A coil spring presses each drive wheel of a mobile robot to the floor, and this part centres one end of it. The spring is 50 mm outside, of 4 mm wire. It stands between two flat faces, 98 mm apart at rest, and must then be 92 mm long. Each face has an M6 thread in its middle, on the spring's axis. The lower face is on a swinging arm 40 mm wide: it tilts by -4.5 to 6.5 degrees and comes up to 30 mm closer, when the spring pushes with about 235 N. The same part serves both ends, 1,600 a year, under a robot that crosses wet floors.

At rest, 98 mm between the faces less a 92 mm spring leaves 3 mm for the flange at each end. The flange is 52 mm across, 1 mm beyond the coil all round, so the wire always lands on metal, also where the seat overhangs the 40 mm arm.

The spring is 42 mm inside. A 41 mm spigot holds it with 0.5 mm of play all round and stands 9 mm above the flange, so a tilting coil can't walk off. Its last 3 mm taper by 2 mm, to let the spring find its place and lean.

One M6 screw through a 6.6 mm bore holds the seat. With the faces 68 mm apart, two 12 mm seats and two 6 mm screw heads still leave 32 mm free. The shape is round throughout, so it is turned, drilled and parted off bar in one go. Aluminium carries 235 N easily and needs no coating against damp.

The model, in FreeCAD:

```python
"""Spring seat."""

import FreeCAD as App
import Part
from FreeCAD import Vector

CLEAR = {3: 3.4, 4: 4.5, 5: 5.5, 6: 6.6, 8: 9, 12: 12.5}
SEAT_T = 3
SPRING_D = 50
SPRING_WIRE = 4

SEAT_H, SEAT_R, SPIGOT_R = 12, SPRING_D / 2 + 1, SPRING_D / 2 - SPRING_WIRE - 0.5
SEAT_PROFILE = [(CLEAR[6] / 2, 0), (SEAT_R, 0), (SEAT_R, SEAT_T), (SPIGOT_R, SEAT_T), (SPIGOT_R, SEAT_H - 3), (SPIGOT_R - 2, SEAT_H), (CLEAR[6] / 2, SEAT_H)]

points = [Vector(x, 0, z) for x, z in SEAT_PROFILE]
profile = Part.Face(Part.makePolygon(points + points[:1]))

result = profile.revolve(Vector(0, 0, 0), Vector(0, 0, 1), 360)
Part.show(result)
```
